This is the rear half of the wall round a vehicle's base. Heights are measured down from the deck's underside, lengths back from the wheel axis, and widths from the middle.

The aluminium deck is 770 mm wide, ends 760 mm back and has 60 mm corner radii; the wall follows its edge. The front half meets yours at the wheel axis. Channels pass beneath, 208 mm down.

On the rear face:
- four M18 sensors: ±155 at 40 down, ±250 at 168 down
- a bumper, 104 down, with M5 threads at 0 and ±280, and a 4 mm lead at 200 to the right, seen from behind

The bumper weighs about 1 kg and gives way by 80 mm when touched.

On each side a 250 mm wheel, axis 223 down, must come out sideways. A cover closes its opening, with M4 screws 148 back, 73 and 191 down. Dripping water; 50 a year.

I make it as one U of 2 mm 5052 sheet: light, weldable to the deck and good in damp air. All openings are laser-cut in the flat. Then the two corners are rolled to 60 mm outside, to follow the deck's edge.

The wall is 203 mm high, which leaves 5 mm over the channels. Each side has a notch at its front end, 135 mm long and 117 mm high. At the wall's lower edge the wheel reaches 123 mm back, and its top is 105 mm up, so 12 mm stays free both ways. The front half supplies the rest of the opening.

Beside each notch, two 5.4 mm holes take pressed-in M4 nuts, as the sheet is too thin for threads. The rear face has four 18.5 mm sensor holes, three 5.5 mm holes for the bumper and a 16 mm hole for its lead. The wall is painted after welding.

CAD program (build123d, mm):

```python
"""Skirt rear. z runs up from the wall's lower edge, 203 below the deck's underside; the wheel axis is at y = 0, the rear face at y = -760, and +x is to the right, seen from behind."""

from build123d import *

COVER_T = 2
SKIRT_T = 2
CLEAR = {3: 3.4, 4: 4.5, 5: 5.5, 6: 6.6, 8: 9, 10: 11}  # clearance holes
CLINCH = {4: (5.4, 7.9, 2), 5: (6.4, 8.7, 2), 6: (8.7, 11, 4)}  # self-clinching nuts: hole, body, height
SENSOR_HOLE = 18.5
BASE_W, BASE_CORNER, SKIRT_Z, DECK_Z = 770, 60, 245, 450
BASE_L = 1520
SONARS = [(-155, 408), (155, 408), (-250, 280), (250, 280)]  # x, z; like SKIRT_Z, DECK_Z and EDGE_Z, z counts from a level 245 below the wall's lower edge
SKIRT_PORT, SKIRT_PORT_D = (-30, 348), 5
CHARGER_Y = -590
CHARGER_Z = 335
CHARGER_SCREWS = 60
WHEEL_HATCH, WHEEL_COVER, WHEEL_COVER_SCREWS = (270, 117), (320, 142), (296, 118)  # a floor wheel comes out here
EDGE_Z, EDGE_SCREWS, EDGE_LEAD_X = 344, 280, -200
LEAD_HOLE = 16
UP = (0, 0, 1)
DOWN = (0, 0, -1)
RIGHT = (1, 0, 0)
LEFT = (-1, 0, 0)
CUT = Mode.SUBTRACT


def at(x, y, z, way=UP, across=None):
    """A place whose z points that way; its x lies across, or level so that its y points up."""
    return Location(Plane((x, y, z), across or (RIGHT if way in (UP, DOWN) else Vector(UP).cross(Vector(way))), way))


def beside(points, distance):
    """The line that runs at that distance to the left of the given one."""
    lefts = [Vector(a.Y - b.Y, b.X - a.X).normalized() for a, b in zip(points, points[1:])]
    shifts = [lefts[0], *((a + b) / (1 + a.dot(b)) for a, b in zip(lefts, lefts[1:])), lefts[-1]]
    return [p + shift * distance for p, shift in zip(points, shifts)]


def strip(points, thickness, radii=None):
    """Section of bent sheet: the metal lies left of the line; inside radii are one thickness unless given."""
    near = [Vector(p) for p in points]
    far = beside(near, thickness)
    radii = radii or [thickness] * (len(near) - 2)
    left = [(b - a).cross(c - b).Z > 0 for a, b, c in zip(near, near[1:], near[2:])]
    with BuildSketch() as section:
        with BuildLine():
            FilletPolyline(*near, radius=[r + thickness * turn for r, turn in zip(radii, left)])
            FilletPolyline(*far, radius=[r + thickness * (not turn) for r, turn in zip(radii, left)])
            Line(near[0], far[0])
            Line(near[-1], far[-1])
        make_face()
    return section.sketch


front = False

inside = BASE_CORNER - SKIRT_T
line = [(-BASE_W / 2, 0), (-BASE_W / 2, -BASE_L / 2), (BASE_W / 2, -BASE_L / 2), (BASE_W / 2, 0)]
with BuildPart() as skirt:
    extrude(strip(line, SKIRT_T, [inside, inside]), DECK_Z - COVER_T - SKIRT_Z, dir=UP)
    with BuildSketch(Plane.XZ.offset(BASE_L / 2)):
        with Locations([(x, z - SKIRT_Z) for x, z in SONARS]):
            Circle(SENSOR_HOLE / 2)
        if front:
            with Locations((SKIRT_PORT[0], SKIRT_PORT[1] - SKIRT_Z)):
                Circle(SKIRT_PORT_D / 2)
        else:
            with Locations((-EDGE_LEAD_X, EDGE_Z - SKIRT_Z)):
                Circle(LEAD_HOLE / 2)
            with Locations([(k * EDGE_SCREWS, EDGE_Z - SKIRT_Z) for k in (-1, 0, 1)]):
                Circle(CLEAR[5] / 2)
    extrude(amount=-SKIRT_T, mode=CUT)
    with BuildSketch(Plane.YZ):
        RectangleRounded(WHEEL_HATCH[0], 2 * WHEEL_HATCH[1], 15)
        with Locations((0, WHEEL_COVER[1] / 2)):
            with GridLocations(*WHEEL_COVER_SCREWS, 2, 2):
                Circle(CLINCH[4][0] / 2)
    extrude(amount=BASE_W / 2, both=True, mode=CUT)
    if front:
        with BuildSketch(Plane(at(-BASE_W / 2, CHARGER_Y, CHARGER_Z - SKIRT_Z, LEFT))):
            Circle(10)
            with GridLocations(CHARGER_SCREWS, 0, 2, 1):
                Circle(CLEAR[5] / 2)
        extrude(amount=-SKIRT_T, mode=CUT)

result = skirt.part
```
